Four test chambers on a moving table each have a drain, a fill and an overflow hose of 8 mm, and one manifold must join them into three separate lines for water of 5 to 55 °C at up to 2.5 l/min. It hangs under a bed 120 mm wide and 90 mm above the bench, on two M5 screws 45 mm to either side of the middle. The heads of M6 screws under the bed leave it 36 mm from front to rear, and the M5 screws stand 11 mm behind the middle of that gap. The hoses arrive from the front on G1/8 fittings, 14 mm across flats; the drain leaves to the right through a G1/4 valve 26 mm high, the overflow also to the right through a G1/4 fitting 20 mm across flats, and the supply enters from the left by a G1/8 elbow. 30 machines a year each take one.

Three long drillings in one block replace a cluster of tees. I mill it from acetal bar, 122 x 34 x 48 mm, drill the galleries from the ends, and then the twelve ports into them. Bare aluminium would pit in warm water that also runs through brass valves and fittings; acetal doesn't, and it takes the same holes and threads. It creeps under a tight screw, though, so the two M5 screws get washers and thread locker, and are tightened only snug.

The galleries lie 14 mm apart: drain on top, fill in the middle, overflow below. As fill opens to the left, the valve and the overflow fitting on the right are 28 mm apart, and need about 25 mm. But the drain lies only 10 mm under the bed, so the valve's body rises 3 mm past the bed's underside. On a block that ends flush with the bed, at 120 mm, the valve would touch the bed's side, and might keep the block from its seat. So the block is 122 mm long: it stands out 1 mm at each end, and the valve clears the bed by as much.

The hose fittings measure 16.2 mm over their corners, so ports 14 mm apart would clash. Each row is shifted 10 mm from the one above, which puts neighbours 17.2 mm apart.

Each gallery stops blind soon after its last port, so no far end needs a plug. The two mounting holes run from top to bottom behind the galleries, with over 3 mm of wall between.

The part in CadQuery (millimetres):

```python
"""Manifold, of acetal. Origin in the middle of the block: x runs to the right, y to the rear and z up; the top face, at z = 24, lies against the bed."""

import cadquery as cq

SIDES = (-1, 1)
CLEAR = {3: 3.4, 4: 4.5, 5: 5.5, 6: 6.6, 8: 9}
G18 = 9.73
G14 = 13.16
CORE = {G18: 8.8, G14: 11.8}  # tap drills
PORT_THREAD = 8
BED_W = 120
VALVE_GAP = 1  # the block stands out so far at each end, so that the drain's valve clears the bed's side
MANIFOLD_L = BED_W + 2 * VALVE_GAP
MANIFOLD_W = 34
MANIFOLD_H = 48
MANIFOLD_SCREWS = [(s * 45, 11) for s in SIDES]
GALLERY_Y, GALLERY_PITCH, MANIFOLD_PORTS, PORT_STAGGER = -1, 14, (-50, -30, 30, 50), 10
GALLERIES = [(1, G14, 116), (-1, G18, 106), (1, G14, 96)]  # the end at which it opens, its thread and its length
FILL_ROW = 1


def holes(body, face, points, *steps):
    """Holes of one or more steps (diameter, depth) in a face."""
    for d, depth in steps:
        body = body.cut(face.pushPoints(points).circle(d / 2).extrude(-depth))
    return body


def outward(x):
    return 1 if x > 0 else -1


def gallery_end(row):
    """In the manifold's own axes, as are its ports."""
    return GALLERIES[row][0] * MANIFOLD_L / 2, GALLERY_Y, (FILL_ROW - row) * GALLERY_PITCH


def gallery_ports(row):
    """Places (x, z) in the front face."""
    return [(x - outward(x) * row * PORT_STAGGER, gallery_end(row)[2]) for x in MANIFOLD_PORTS]


front = cq.Workplane("XZ", origin=(0, -MANIFOLD_W / 2, 0))
top = cq.Workplane("XY", origin=(0, 0, MANIFOLD_H / 2))

manifold = cq.Workplane("XY").box(MANIFOLD_L, MANIFOLD_W, MANIFOLD_H)
for row, (end, size, length) in enumerate(GALLERIES):
    side = cq.Workplane(cq.Plane(origin=gallery_end(row), xDir=(0, 1, 0), normal=(end, 0, 0)))
    manifold = holes(manifold, side, [(0, 0)], (size, PORT_THREAD + 1), (CORE[size], length))
    manifold = holes(manifold, front, gallery_ports(row), (G18, PORT_THREAD), (CORE[G18], MANIFOLD_W / 2 + GALLERY_Y))
manifold = holes(manifold, top, MANIFOLD_SCREWS, (CLEAR[5], MANIFOLD_H))

result = manifold
```
